Each end of a fuse cutout's upright insulator needs an arm that carries live parts. One design serves top and bottom, so 40,000 are needed a year.

Datum: centre of the rod's end face; "out" is away from the rod, "forward" is toward the fuse.

1. Rod: glass-epoxy, 22 mm; it may not be drilled.
2. Seat for the contact parts or hinge: a flat face 12 mm out, with an M8 bolt 73 mm forward.
3. The hinge straddles the arm with a channel 27 mm wide.
4. At the top, a sheet hood lies on the seat. A rivet head under it, 10.5 mm across and 3.6 mm high, sits 93 mm forward. The hood must not turn about the bolt.
5. Silicone, 6.5 mm thick, will cover the first 36 mm of the arm.
6. Loads: 99 N outward at 182 mm forward, with 167 N forward acting 14.5 mm inward of the datum.
7. Weather: rain and salt.

Rod and arm meet at a right angle, and the joint must be crimped, so this is a one-piece casting in ductile steel, galvanised. The socket is 30 mm deep and 28.5 mm across, a wall of 3.25 mm. These are its sizes once crimped, as the model draws it; it is cast 28.9 mm across with a 22.6 mm bore, so that the rod can enter.

The arm is 26 mm wide to enter the hinge's channel. Its root is 9 mm thick and lies 3 mm lower than the seat, so the thick silicone over it stands only 3.5 mm above the seat face. Further out the arm is 10 mm thick and 95 mm long, with a 9 mm bolt hole.

Beside the socket the stress is (99 N x 168 mm + 167 N x 19 mm) / 351 mm³ = 56 MPa. It is highest at the step from root to seat, 37 mm forward, where only 7.3 mm of steel lies between the two inner corners: (99 N x 145 mm + 167 N x 20 mm) / 230 mm³ = 77 MPa. The steel yields at 450 MPa, so the arm holds.

A slot 11.2 mm wide and 4.2 mm deep, open at the arm's end, takes the rivet's head. The head then keys the hood, and no second bolt is needed. At the bottom end the slot stays empty, which costs less than a second casting.

The model, in build123d:

```python
"""End fitting, drawn as crimped onto the rod; it is cast with play = 0.6 and swell = 0.4."""

from build123d import *

ROD_D = 22
ROD_END = 176
SOCKET_D = 28.5
SOCKET_DEPTH = 30
ARM_Z, ARM_T, ARM_W, ARM_L, BOLT_X = 178, 10, 26, 95, 73
ARM_FACE = ARM_Z + ARM_T
ARM_ROOT_T = 9
ARM_ROOT_L = 36
SEAL_L = 2
BOLT_HOLE = 9
HEAD_RIVET_X = 20
KEYWAY_W, KEYWAY_DEPTH = 11.2, 4.2  # in the arm: the rivet's head keeps the hood from turning
UNDER = (Align.CENTER, Align.CENTER, Align.MAX)


def outline(corners):
    """A polygon with rounded corners."""
    face = Face(Wire.make_polygon([corner[:2] for corner in corners]))
    for x, y, radius in (corner for corner in corners if len(corner) == 3):
        face = face.fillet_2d(radius, [face.vertices().sort_by_distance((x, y, 0))[0]])
    return face


play = 0
swell = 0

under, face, bare = ARM_Z - ROD_END, ARM_FACE - ROD_END, ARM_ROOT_L + SEAL_L
with BuildPart() as fitting:
    with BuildSketch(Plane.XZ):
        add(outline([(0, 0), (ARM_ROOT_L, 0), (bare, under), (ARM_L, under), (ARM_L, face), (bare, face), (ARM_ROOT_L, ARM_ROOT_T), (0, ARM_ROOT_T)]))
    extrude(amount=ARM_W / 2, both=True)
    fillet(fitting.edges().filter_by(Axis.Z).group_by(Axis.X)[-1], 4)
    with Locations((0, 0, ARM_ROOT_T)):
        Cylinder((SOCKET_D + swell) / 2, ARM_ROOT_T + SOCKET_DEPTH, align=UNDER)
    fillet(fitting.edges().group_by(Axis.Z)[0], 2.5)
    Cylinder((ROD_D + play) / 2, SOCKET_DEPTH, align=UNDER, mode=Mode.SUBTRACT)
    with Locations((BOLT_X, 0)):
        Hole(BOLT_HOLE / 2)
    with BuildSketch(Plane.XY.offset(face)):
        SlotCenterPoint((ARM_L, 0), (BOLT_X + HEAD_RIVET_X, 0), KEYWAY_W)
    extrude(amount=-KEYWAY_DEPTH, mode=Mode.SUBTRACT)

result = fitting.part
```
